This part joins a ball spline's nut to the top of a hollow lifting shaft, so that the shaft turns with the nut and can still be drawn out downwards for service. Measured from the shaft's top end, the 3.99 mm shaft has a flat 0.3 mm deep and 2.6 long centred 3.8 mm below, and the nut, 6 mm in diameter and 8.5 long, must sit from 0.2 to 8.7 mm above. Moving parts leave it room from 9.8 mm below to 9.4 mm above that end and 7.8 mm across; it must carry 28 mN m if the spindle is blocked, and the yearly need is 600.

Two bores have to share one axis, or the shaft would bind as it lifts. I turn the part from 303 stainless and cut both in one chucking: 6.02 mm for the nut, 8.5 deep, and 4.02 mm for the shaft. The step between them seats the nut.

The outside is 7.6 mm, which leaves 0.79 mm of wall round the nut. The nut is bonded, so no screw has to press on that thin wall or on the ball tracks.

The shaft must come out, so an M2 set screw holds it on its flat. At a tip radius of about 0.5 mm, 28 mN m needs 56 N at the edge of the screw's tip. The wall there is 1.79 mm, about four and a half threads. Slackening this one screw frees the shaft from the housing; before it can be drawn out downwards, the two clips that hold it to its lifting yoke must come off too.

The length is 15.5 mm, which leaves 0.7 mm to the parts above.

The model, in OpenSCAD:

```openscad
/*
Spline housing. Carries the ball spline's nut on the shaft's upper end; with its set screw slack, the shaft draws out of it.

The model stands on z = 0, its lower end, 6.8 mm below the shaft's top end, with z upward.
The constants ending in _Z count from a level 41.8 mm below the shaft's top end.
*/

$fn = 96;

LEAD = 0.3;  // lead-in chamfer
EDGE = 0.15; // edge break
SET_SCREW = 2;
SHAFT_D = 4;
FLAT_Z = 38;
SPLINE_NUT_D = 6;
SPLINE_NUT_L = 8.5;
SPLINE_NUT_Z = 42;
HOUSING_D = 7.6;
HOUSING_Z = 35;
HOUSING_PLAY = 0.02;
HOUSING_H = SPLINE_NUT_Z + SPLINE_NUT_L - HOUSING_Z;
eps = 0.01;

// The half section of the housing, with its stepped bore, lead-ins and edge breaks.
module half_section() {
    r = HOUSING_D / 2;
    shaft_r = (SHAFT_D + HOUSING_PLAY) / 2;
    nut_r = (SPLINE_NUT_D + HOUSING_PLAY) / 2;
    polygon([
        [shaft_r + LEAD, 0],
        [r - EDGE, 0],
        [r, EDGE],
        [r, HOUSING_H - EDGE],
        [r - EDGE, HOUSING_H],
        [nut_r + EDGE, HOUSING_H],
        [nut_r, HOUSING_H - EDGE],
        [nut_r, HOUSING_H - SPLINE_NUT_L],
        [shaft_r, HOUSING_H - SPLINE_NUT_L],
        [shaft_r, LEAD]
    ]);
}

module housing() {
    difference() {
        rotate_extrude() half_section();
        // set screw hole, through one wall
        translate([0, -HOUSING_D / 2 - eps, FLAT_Z - HOUSING_Z])
            rotate([-90, 0, 0])
                cylinder(d = SET_SCREW, h = HOUSING_D / 2 + eps);
    }
}

housing();
```
